- Carries a robot thumb's soft tip on the tail of the last drive, whose case moves with the tip.
- Datum: the joint's axis Z, at the case's mid-height; X to the tip, Y to the hand's back.
- Drive case: 19.6 wide in Y, 23.5 high in Z, tail end at X 26.9. M2 threads, reached through both Z faces, at X 24.5, Y ±7.3.
- Tip: stands on a face at X 30.6, with a pilot 8 across and 1 high and an M3 thread in it. Its screw comes from the drive's side.
- Cable cover: lies on the outer face at Z 13.75; two M1.6 screws at X 13.5 and 18, Y 5.5.
- The neighbouring link's plates, at Z ±11.75 to ±13.75, have their back corner at X 7.5, Y 9.8 (radius 1). The joint opens 9° back and should stop by 20°.
- Push at the pad, 44.9 from the axis: 15.6 N.
- 100 a year; used indoors.

The seat has to grip a finished case from both sides, so it is a fork. I mill it from 6061 in one piece, which keeps the arms parallel; two loose plates and an end piece would need more screws and could sit askew.

The slot is 23.65 mm wide for the 23.5 mm case, and 0.4 mm chamfers lead it on. Strength isn't the issue: 15.6 N acting 20.4 mm beyond the screws makes 318 Nmm, about 11 N a screw across their 14.6 mm spacing. The arms are about 2 mm thick to hold countersinks and the cover's threads.

Only 0.3 mm lies between the case's tail and the fork's floor, so the M3 head must be flush. Its seat is widened to 6.3 mm for the rim as well as the cone. The floor is 3.4 mm thick, with a recess of 8.1 mm for the pilot on the far side.

The arms start 9.8 mm from the axis, where their ends meet the link's back corners at about 17°.

The model, in build123d:

```python
"""Tip seat."""

import math
from collections import namedtuple
from build123d import *

TAIL = 27
HALF_WIDTH = 9.8
TAIL_R = 2.5
PAD_Z = 11.75
MOUNT_X, MOUNT_Y = TAIL - TAIL_R, HALF_WIDTH - TAIL_R
MOUNTS = [(MOUNT_X, MOUNT_Y), (MOUNT_X, -MOUNT_Y)]
PLATE_T = 2
PLATE_START = 9.8
SIDE = PAD_Z + PLATE_T
SEAT_IN, SEAT_OUT, FORK_PLAY, FORK_LEAD_IN = 27.2, 30.6, 0.15, 0.4  # the thumb's tip seat
PILOT_D = 8
PILOT_H = 1
COVER_AT = 11
FLANGE_Y = 5.5
FLANGE_SCREWS = (2.5, 7)
X = Vector(1, 0, 0)
Z = Vector(0, 0, 1)
PITCH = {1.6: 0.35, 2: 0.4, 2.5: 0.45, 3: 0.5, 4: 0.7, 8: 1.25}
HEAD = {1.6: 3, 2: 3.8, 2.5: 4.7, 3: 5.5}  # ISO 7046
RIM = {1.6: 0.3, 2: 0.3, 2.5: 0.4, 3: 0.4}  # that head's height above its cone
CLEAR = {1.6: 1.8, 2: 2.2, 2.5: 2.7, 3: 3.2, 4: 4.5, 8: 8.5}
DRILL_POINT = 140
Bore = namedtuple("Bore", "kind d depth sink blind recess", defaults=(0, False, (0, 0)))


def countersunk(size, depth, covered=False):
    """It takes the head's cone; where another piece lies over the head, it takes the rim too, to ISO 15065."""
    return Bore("drill", CLEAR[size], depth, HEAD[size] + 2 * RIM[size] * covered)


def tapped(size, depth, blind=True):
    return Bore("tap", size, depth, blind=blind)


def level(points, z):
    return [(x, y, z) for x, y in points]


def outline(points, radius=0):
    """A polygon of (x, y) or (x, y, corner radius)."""
    with BuildSketch(mode=Mode.PRIVATE) as sketch:
        turn = sum(a[0] * b[1] - a[1] * b[0] for a, b in zip(points, [*points[1:], points[0]]))
        Polygon(*[p[:2] for p in points][:: 1 if turn > 0 else -1], align=None)
        for x, y, r in [(*p, radius)[:3] for p in points]:
            if r:
                fillet(sketch.vertices().sort_by_distance((x, y, 0))[0], r)
    return sketch.sketch


def panel(xs, ys, radius=0):
    return outline([(xs[0], ys[0]), (xs[1], ys[0]), (xs[1], ys[1]), (xs[0], ys[1])], radius)


def pad(sketch, start, end, plane=Plane.XY, taper=0, mode=Mode.ADD):
    """Extrudes a sketch between two heights over a plane."""
    extrude(plane.offset(start) * sketch, amount=abs(end - start), dir=plane.z_dir * math.copysign(1, end - start), taper=taper, mode=mode)


def pocket(sketch, start, end, plane=Plane.XY, taper=0):
    pad(sketch, start, end, plane, taper, Mode.SUBTRACT)


def drill(patterns):
    holes = []
    for bore, out, mouths in patterns:
        r, (recess_d, recess) = bore.d / 2, bore.recess
        profile = [(0, 0), *([(recess_d / 2, 0), (recess_d / 2, -recess)] if recess else [])]
        profile += [(bore.sink / 2, 0), (r, r - bore.sink / 2)] if bore.sink else [(r, -recess)]
        profile.append((r, -bore.depth))
        if bore.blind:
            pitch = PITCH[bore.d] if bore.kind == "tap" else 0
            core, end = (bore.d - pitch) / 2, -bore.depth - 2 * pitch
            profile += [*([(core, -bore.depth), (core, end)] if pitch else []), (0, end - core / math.tan(math.radians(DRILL_POINT / 2)))]
        else:
            profile.append((0, -bore.depth))
        hole = revolve(Plane.XZ * outline(profile), Axis.Z, mode=Mode.PRIVATE)
        holes += [Plane(mouth, z_dir=out) * hole for mouth in mouths]
    add(holes, mode=Mode.SUBTRACT)


def plate_holes(bore, side, points):
    return bore, side * Z, level(points, side * SIDE)


M2_SEAT = countersunk(2, PLATE_T)
M16_THREAD = tapped(1.6, PLATE_T, False)
PILOT_SEAT = Bore("flat", PILOT_D + 0.1, PILOT_H + 0.2)
THUMB_FLANGE = [(COVER_AT + z, FLANGE_Y) for z in FLANGE_SCREWS]
TIP_SEAT_HOLES = [
    plate_holes(M2_SEAT, 1, MOUNTS), plate_holes(M2_SEAT, -1, MOUNTS), plate_holes(M16_THREAD, 1, THUMB_FLANGE),
    (countersunk(3, SEAT_OUT - SEAT_IN, covered=True), -X, [(SEAT_IN, 0, 0)]), (PILOT_SEAT, X, [(SEAT_OUT, 0, 0)]),
]

with BuildPart() as seat:
    pad(panel((PLATE_START, SEAT_OUT), (-HALF_WIDTH, HALF_WIDTH)), -SIDE, SIDE)
    pocket(panel((PLATE_START, SEAT_IN), (-HALF_WIDTH, HALF_WIDTH)), -PAD_Z - FORK_PLAY, PAD_Z)
    chamfer(seat.edges().group_by(Axis.X)[0], FORK_LEAD_IN)
    drill(TIP_SEAT_HOLES)

result = seat.part
```
